Design the pin that holds a caster's swivel head together for good. It joins a stack of three: a plate 2.5 mm thick, a spacer ring of 1 mm with a 12 mm bore, and a cup 2 mm thick. Taking the plate's upper surface as datum, there is 3.5 mm of height above it before the cart begins, over a flat 33 mm across; under the cup, 5.5 mm below the datum, the flat is 16 mm across. The cup must never turn against the plate: a skidding wheel twists them with 17 N m. Tipping of the fork also pulls the cup away with at least 150 N. The joint is closed after the balls are in and is never reopened. Yearly need: 200,000.

Twist matters more than pull here, so the neck is a hexagon, 10 mm across flats, that keys cup to plate. At 17 N m its shear stress is about 17,000 / (0.217 × 86.6 × 10) = 90 MPa, which soft steel carries. Across corners it measures 11.5 mm and passes the spacer's 12 mm bore.

The head is 25 mm across and 3.2 mm high, leaving 0.3 mm below the cart, with its upper edge rounded to 2 mm. The other end is riveted over to 14 mm across and 3 mm high, which covers the hexagon's corners by 1.2 mm and stays on the cup's flat.

Cold heading suits the shape and the volume: C10C wire, headed in two blows together with the hexagon, then zinc plated. It isn't hardened, because the tail must still flow when it is riveted.

The part in CadQuery (millimetres):

```python
"""Kingpin, drawn as riveted. z starts at the floor under the wheel; the datum, the plate's upper surface, is DISH_Z = 106.5."""

import math

import cadquery as cq

HEIGHT = 110
PLATE_T = 2.5
DISH_DEPTH = 3.5
SHIM_T = 1
PIN_HEAD_D, PIN_HEAD_H, PIN_EDGE_R = 25, 3.2, 2
PIN_AF = 10
PIN_SET_D = 14
PIN_SET_H = 3
CUP_T = 2
DISH_Z = HEIGHT - DISH_DEPTH
CUP_Z = DISH_Z - PLATE_T - SHIM_T


def kingpin_head():
    head = (
        cq.Workplane("XY", origin=(0, 0, DISH_Z))
        .circle(PIN_HEAD_D / 2)
        .extrude(PIN_HEAD_H)
        .faces(">Z")
        .edges()
        .fillet(PIN_EDGE_R)
    )
    shank = (
        cq.Workplane("XY", origin=(0, 0, DISH_Z))
        .polygon(6, PIN_AF / math.cos(math.pi / 6))
        .extrude(-PLATE_T - SHIM_T - CUP_T)
    )
    return head.union(shank)


# the tail, riveted over
tail = (
    cq.Workplane("XY", origin=(0, 0, CUP_Z - CUP_T - PIN_SET_H))
    .circle(PIN_SET_D / 2)
    .extrude(PIN_SET_H)
    .faces("<Z")
    .edges()
    .fillet(PIN_EDGE_R)
)

result = kingpin_head().union(tail)
```
